- Job: the fixed foot of a six-axis welding robot; it carries the turning column and houses the cable entry. 400 a year.
- Datum: turning axis at floor level, x forward, z up, mm.
- Floor plate: M16 threads on a 200 square, each pulling 50 kN through a 30 washer; 8 mm dowels at (75, −108) and (−75, 108).
- Reducer output ring: 115 diameter, end face at z 70, twelve M5 threads on a 100 circle, screwed from below. A 32 tube passes down its middle.
- Turning parts above: 142 diameter from z 94, 186 from z 110, wider from z 132.
- Harness: a 20 mm bundle loops loosely below the reducer.
- Rear: a 138 × 116 connector plate at x −254.
- End stop: a pin with buffers slides along y at x −130; it needs a way from x −165 to −115, 120 long, floor at z 86, and pushes its ends with 13 kN.
- Covers: over the stop, a plate 72 × 132 × 8 lies flush from x −184 to −112, on three M8 screws; a 160 × 2 plate closes the floor opening and stays clear of the floor.
- Box roof: an encoder battery on two M4 screws at (−213, ±34), a lid over it, an earth lug, and leads through two 14 mm grommet holes at (−197, ±44).
- Peak tilting moment 490 N m. Spatter and dust.

This part is a drum, a box and a foot in one, with a closed room for leads, so I cast it in A356 sand, foot down over one core, harden it to T6 and mill the fits. As cast, A356 yields at about 85 MPa; in T6, at 165.

A 12 mm deck at z 58 to 70 carries the reducer. Its screws sit on a 100 mm circle, so the 130 mm opening in the floor lets a driver reach them all. The drum's wall is about 7 mm at the rim and 11 at the foot. The rim ends at z 130, which leaves 2 mm under the wider turning parts.

The rear box runs into the drum without a joint, so the stop's slot is cast between them, with a 9 mm floor and a 6 mm wall towards the reducer, 3 beside the cover. Each end that takes the 13 kN is a wall about 9.8 mm thick, 50 long and 36 high. Held at its two sides alone, it bends with 13 kN × 50 mm / 8 = 81 N m, or 140 MPa, which the T6 casting carries and an untreated one would not. The stop's 13 kN at 130 mm is 1,690 N m, or 3 kN sideways at each anchor; friction under 50 kN carries about 7 kN.

The foot is 240 mm square and 18 thick. Under a 30 mm washer the anchor bears with 107 MPa, on milled spot faces.

The part in CadQuery (millimetres):

```python
"""Base."""

import math
import cadquery as cq

ZERO_D = 4
ZERO_DEPTH = 6
STOCK = 3  # left on a casting where it is machined
DRAFT = math.tan(math.radians(1.2))
LEAD_IN = 0.5
PITCH = {4: 0.7, 8: 1.25}
CLEARANCE = {5: 5.5, 16: 17.5}
COUNTERBORE = {16: 33}
FOOT, FOOT_T, FOOT_CORNER, FOOT_PAD, FOOT_PAD_W, ANCHOR_SQUARE = 240, 18, 12, 6, 108, 200
PLINTH, PLINTH_H = 2, 12
FOOT_PIN_D, FOOT_PIN_X, FOOT_PIN_Y = 8, 75, 108  # two dowels in the floor plate locate the foot
DRUM_FOOT_R, DRUM_TOP_R, WELL_R, BASE_H = 120.5, 116, 109, 130
CELLAR_Z, DECK_UNDER_Z, DECK_Z = 16, 58, 70
HATCH_D, HATCH_PLATE_D, HATCH_Z = 130, 160, 7
BOX_X, BOX_HALF, BOX_WALL, BOX_ROOF_Z = -254, 72, 9, 118
PANEL_HALF = 69
PANEL_Z = (12, 128)
PANEL_T = 4
PANEL_GAP = 1.6
WINDOW_HALF, WINDOW_Z = 55, (24, 114)
LID_H = 28
LID_SCREW_X = -238
LID_SCREW_Y = 61
BATTERY_X, BATTERY_L, ROOF_HOLE_X, ROOF_HOLE_Y = -213, 58, -197, 44
STOP_R = 130
STOP_PIN_L = 14
STOP_TRAVEL = 13
STOP_PLAY = 0.3
BUFFER_L = 40
BUFFER_X = -3
BUFFER_ROOM = 36
KEEL_X = (-35, -22)
STOP_SLOT_R = 6.5
STOP_COVER_X, STOP_COVER_L, STOP_COVER_T, STOP_SCREW_X, STOP_SCREW_PITCH = (-54, 18), 132, 8, -43, 20
J1_TUBE_D = 32
J1_TUBE_FLANGE = 60
TUBE_O_RING, DECK_O_RING = 35, 56  # they close the J1 grease room below
FLANGE_T = 4
GROMMET_HOLE = 14
EARTH_X = -228
LUG_T = 1
# the J1 reducer: its body, its output and the output's screws
HOLLOW_32_D, HOLLOW_32_OUTPUT, HOLLOW_32_CIRCLE, HOLLOW_32_SCREWS = 142, 115, 100, 12

STOP_SLOT_X = (KEEL_X[0], BUFFER_X + BUFFER_ROOM / 2)
STOP_SLOT_L = STOP_PIN_L + 2 * (BUFFER_L + STOP_TRAVEL)
STOP_SLOT_DEPTH = STOP_COVER_T + BUFFER_ROOM


def oblong(x0, x1, y0, y1, r=0):
    return [(x0, y0, r), (x1, y0, r), (x1, y1, r), (x0, y1, r)]


def turns(corners):
    """Each corner (x, y, radius) of an outline, with the directions in and out."""
    points = [cq.Vector(c[0], c[1]) for c in corners]
    for k, (p, c) in enumerate(zip(points, corners)):
        yield p, (p - points[k - 1]).normalized(), (points[(k + 1) % len(points)] - p).normalized(), sum(c[2:])


def inset(corners, by):
    """An anticlockwise outline moved inwards."""
    moved = []
    for p, a, b, r in turns(corners):
        q = p + cq.Vector(-a.y - b.y, a.x + b.x) * (by / (1 + a.dot(b)))
        moved.append((q.x, q.y, r and max(r - math.copysign(1, a.cross(b).z) * by, 1)))
    return moved


def outline(workplane, corners):
    """A closed wire of straight lines with rounded corners."""
    arcs = []
    for p, a, b, r in turns(corners):
        half = a.getAngle(b) / 2
        arc = (p - a * (r * math.tan(half)), p + (b - a).normalized() * (r * (1 / math.cos(half) - 1)), p + b * (r * math.tan(half))) if r else (p,)
        arcs.append([(v.x, v.y) for v in arc])
    wire = workplane.moveTo(*arcs[-1][-1])
    for arc in arcs:
        wire = wire.lineTo(*arc[0])
        if len(arc) > 1:
            wire = wire.threePointArc(arc[1], arc[2])
    return wire.close()


def tapered(corners, *levels):
    """A ruled loft through the outline at each (height, inset)."""
    wires = [outline(cq.Workplane(origin=(0, 0, z)), inset(corners, by)).val() for z, by in levels]
    return cq.Workplane(obj=cq.Solid.makeLoft(wires, True))


def turned(profile):
    """A solid of revolution about z from its half section (radius, height, corner radius)."""
    return outline(cq.Workplane("XZ"), profile).revolve(360, (0, 0), (0, 1))


def facing_down(z):
    """The workplane on a face that looks down; its y is reversed."""
    return cq.Workplane(cq.Plane((0, 0, z), (1, 0, 0), (0, 0, -1)))


def tap(part, spots, d, reach):
    """Tapped holes at the points of a workplane, for screws that reach so far into the metal."""
    depth = reach + 2.5 * PITCH[d]
    core = spots.circle((d - PITCH[d]) / 2).extrude(-depth - 2 * PITCH[d])
    thread = spots.circle(d / 2).extrude(-depth)
    return part.cut(core).cut(thread)


def o_ring_groove(z, bore):
    """The face groove for an O-ring of 2 mm cord, from z up."""
    return cq.Workplane(origin=(0, 0, z)).circle((bore + 4.5) / 2).circle((bore - 0.5) / 2).extrude(1.5)


def stop_pocket(x, length, top, bottom):
    half = (x[1] - x[0] + STOP_PLAY) / 2
    floor = cq.Workplane(origin=(sum(x) / 2 - STOP_R, 0, BASE_H + bottom))
    return outline(floor, oblong(-half, half, -length / 2, length / 2, STOP_SLOT_R)).extrude(top - bottom)


def base_skin():
    half, pad, high = FOOT / 2, FOOT_PAD_W / 2, BASE_H + 2 * STOCK
    edge = [(half, FOOT_CORNER - half, 6), (half, -pad - 4, 0), (half + FOOT_PAD, -pad, 0), (half + FOOT_PAD, pad, 0), (half, pad + 4, 0), (half, half - FOOT_CORNER, 6)]
    foot = [(x * c - y * s, x * s + y * c, r) for c, s in ((1, 0), (0, 1), (-1, 0), (0, -1)) for x, y, r in edge]
    pad_r = HOLLOW_32_OUTPUT / 2 + 8

    skin = turned([(0, -STOCK), (DRUM_FOOT_R, -STOCK), (DRUM_TOP_R, BASE_H + STOCK), (0, BASE_H + STOCK)])
    skin = skin.union(tapered(oblong(BOX_X - 5, 0, -BOX_HALF, BOX_HALF), (-STOCK, 0), (high - STOCK, high * DRAFT)))
    # where the box meets the drum
    skin = skin.edges(cq.selectors.BoxSelector((-115, -80, 5), (-75, 80, BASE_H - 5))).fillet(12)

    skin = skin.union(tapered(foot, (-STOCK, 0), (FOOT_T, 0.5)))
    # where the drum and the box stand on the foot
    skin = skin.edges().filter(
        lambda e: abs(e.Center().z - FOOT_T) < 0.01
        and min(math.hypot(p.x, p.y) for p in (e.startPoint(), e.endPoint())) < 130
    ).fillet(4)
    skin = skin.union(tapered(oblong(BOX_X - STOCK, -half + 5, -BOX_HALF - PLINTH, BOX_HALF + PLINTH), (-STOCK, 0), (PLINTH_H, 0.5)))

    # the well for the J1 reducer
    well = [(0, DECK_Z + 5), (pad_r, DECK_Z + 5), (pad_r + 3, DECK_Z - 4, 3), (WELL_R - 3, DECK_Z - 4, 5), (WELL_R, high), (0, high)]
    skin = skin.cut(turned(well))
    # the stop's slot as it is cast
    slot = oblong(STOP_SLOT_X[0] - STOP_R, STOP_SLOT_X[1] - STOP_R, -STOP_SLOT_L / 2, STOP_SLOT_L / 2, STOP_SLOT_R + 2)
    return skin.cut(tapered(slot, (BASE_H + 2 - STOP_SLOT_DEPTH, STOCK + 0.5), (BASE_H + 2 * STOCK, 2)))


def base_core():
    inner, ceiling, under_slot = BOX_HALF - BOX_WALL - 1, DECK_UNDER_Z - 2, BASE_H - STOP_SLOT_DEPTH - BOX_WALL
    slot_back = STOP_COVER_X[0] - STOP_R - 2
    room = outline(cq.Workplane("YZ", origin=(BOX_X + 14, 0, 0)), oblong(-inner, inner, BOX_WALL, BOX_ROOF_Z, 8)).extrude(-BOX_X - WELL_R)
    window = outline(cq.Workplane("YZ", origin=(BOX_X - 8, 0, 0)), oblong(-WINDOW_HALF, WINDOW_HALF, *WINDOW_Z, 5)).extrude(24)
    drum = cq.Workplane().circle(DRUM_TOP_R).extrude(BASE_H)
    slot_wall = outline(cq.Workplane("XZ"), [(slot_back, BASE_H), (slot_back, under_slot, 24), (0, under_slot), (0, BASE_H)]).extrude(BOX_HALF, both=True)
    cellar = turned([(0, -2 * STOCK), (HATCH_D / 2, -2 * STOCK), (HATCH_D / 2, CELLAR_Z, 2), (WELL_R, CELLAR_Z, 6), (WELL_R, ceiling, 6), (0, ceiling)])
    passage = outline(cq.Workplane("YZ", origin=(-STOP_R, 0, 0)), oblong(-45, 45, CELLAR_Z, ceiling, 6)).extrude(50)
    return room.union(window).cut(drum).cut(slot_wall).union(cellar).union(passage)


base = base_skin().cut(base_core())

# the machined faces: under the foot, on top and at the back
base = (
    base
    .cut(cq.Workplane(origin=(-66, 0, -2 * STOCK)).box(392, 266, 2 * STOCK, centered=(True, True, False)))
    .cut(cq.Workplane(origin=(-70, 0, BASE_H)).box(380, 240, 2 * STOCK, centered=(True, True, False)))
    .cut(cq.Workplane(origin=(BOX_X - 2 * STOCK, 0, BASE_H / 2)).box(2 * STOCK, 150, 140, centered=(False, True, True)))
)

# the hatch's seat, the reducer's seat and the J1 tube's bore
output_r, tube_r = HOLLOW_32_OUTPUT / 2, J1_TUBE_D / 2
reducer_seat = [
    (0, DECK_Z), (output_r, DECK_Z), (output_r, DECK_Z + 3 - LEAD_IN), (output_r + LEAD_IN, DECK_Z + 3),
    (HOLLOW_32_D / 2, DECK_Z + 3), (HOLLOW_32_D / 2, DECK_Z + 3 + STOCK), (0, DECK_Z + 3 + STOCK)]
tube_seat = [
    (0, DECK_UNDER_Z - STOCK), (output_r, DECK_UNDER_Z - STOCK), (output_r, DECK_UNDER_Z),
    (tube_r + LEAD_IN, DECK_UNDER_Z), (tube_r, DECK_UNDER_Z + LEAD_IN), (tube_r, DECK_Z + 1), (0, DECK_Z + 1)]
base = (
    base
    .cut(cq.Workplane().circle((HATCH_PLATE_D + 2) / 2).extrude(HATCH_Z))
    .cut(turned(reducer_seat))
    .cut(turned(tube_seat))
    .cut(o_ring_groove(DECK_UNDER_Z, TUBE_O_RING))
    .cut(o_ring_groove(DECK_Z - 1.5, DECK_O_RING))
)

# the stop's cover and slot
base = base.cut(stop_pocket(STOP_COVER_X, STOP_COVER_L + STOP_PLAY, 0, -STOP_COVER_T))
base = base.cut(stop_pocket(STOP_SLOT_X, STOP_SLOT_L, -STOP_COVER_T, -STOP_SLOT_DEPTH))
stop_screws = cq.Workplane(origin=(STOP_SCREW_X - STOP_R, 0, BASE_H - STOP_COVER_T)).pushPoints([(0, k * STOP_SCREW_PITCH) for k in (-1, 0, 1)])
base = tap(base, stop_screws, 8, 25 - STOP_COVER_T)

# the zero notch, out through the rim
notch = cq.Workplane(origin=(DRUM_TOP_R - 1, 0, BASE_H - ZERO_DEPTH / 2))
base = base.cut(outline(notch, oblong(-4, 4, -ZERO_D / 2, ZERO_D / 2, (ZERO_D - 0.5) / 2)).extrude(ZERO_DEPTH / 2))

# plain holes: dowels, grommets, anchor bolts and the reducer's output screws
anchor_grip = FOOT_T - 1.5
base = (
    base
    .cut(cq.Workplane().pushPoints([(s * FOOT_PIN_X, -s * FOOT_PIN_Y) for s in (-1, 1)]).circle(FOOT_PIN_D / 2).extrude(10))
    .cut(cq.Workplane(origin=(ROOF_HOLE_X, 0, BOX_ROOF_Z - 1)).pushPoints([(0, -ROOF_HOLE_Y), (0, ROOF_HOLE_Y)])
         .circle(GROMMET_HOLE / 2).extrude(BASE_H - BOX_ROOF_Z + 1))
    .cut(cq.Workplane(origin=(0, 0, anchor_grip)).rarray(ANCHOR_SQUARE, ANCHOR_SQUARE, 2, 2).circle(COUNTERBORE[16] / 2).extrude(2))
    .cut(cq.Workplane(origin=(0, 0, -LEAD_IN)).rarray(ANCHOR_SQUARE, ANCHOR_SQUARE, 2, 2).circle(CLEARANCE[16] / 2).extrude(anchor_grip + LEAD_IN))
    .cut(cq.Workplane(origin=(0, 0, DECK_UNDER_Z)).polarArray(HOLLOW_32_CIRCLE / 2, 180 / HOLLOW_32_SCREWS, 360, HOLLOW_32_SCREWS)
         .circle(CLEARANCE[5] / 2).extrude(DECK_Z - DECK_UNDER_Z + LEAD_IN))
)

# tapped holes under the deck: the J1 tube and the cable clip's spacer
base = tap(base, facing_down(DECK_UNDER_Z).polarArray((J1_TUBE_FLANGE - 12) / 2, 0, 360, 3), 4, 10 - FLANGE_T)
base = tap(base, facing_down(DECK_UNDER_Z).pushPoints([(-25, 30)]), 4, 6)
# the hatch
base = tap(base, facing_down(HATCH_Z).polarArray((HATCH_D + HATCH_PLATE_D) / 4, 0, 360, 6), 4, CELLAR_Z - HATCH_Z)
# the rear panel
panel_screws = [(z, s * (PANEL_HALF - 6)) for s in (-1, 1) for z in (PANEL_Z[0] + 6, PANEL_Z[1] - 5)]
base = tap(base, cq.Workplane("ZY", origin=(BOX_X, 0, 0)).pushPoints(panel_screws), 4, 14 - PANEL_GAP - PANEL_T)
# the roof: earth, lid and battery
roof = cq.Workplane(origin=(0, 0, BASE_H))
base = tap(base, roof.pushPoints([(EARTH_X, -ROOF_HOLE_Y)]), 4, 8 - LUG_T)
base = tap(base, roof.pushPoints([(LID_SCREW_X, s * LID_SCREW_Y) for s in (-1, 1)]), 4, 35 - LID_H)
base = tap(base, roof.pushPoints([(BATTERY_X, s * (BATTERY_L + 10) / 2) for s in (-1, 1)]), 4, 10 - 3)

result = base
```
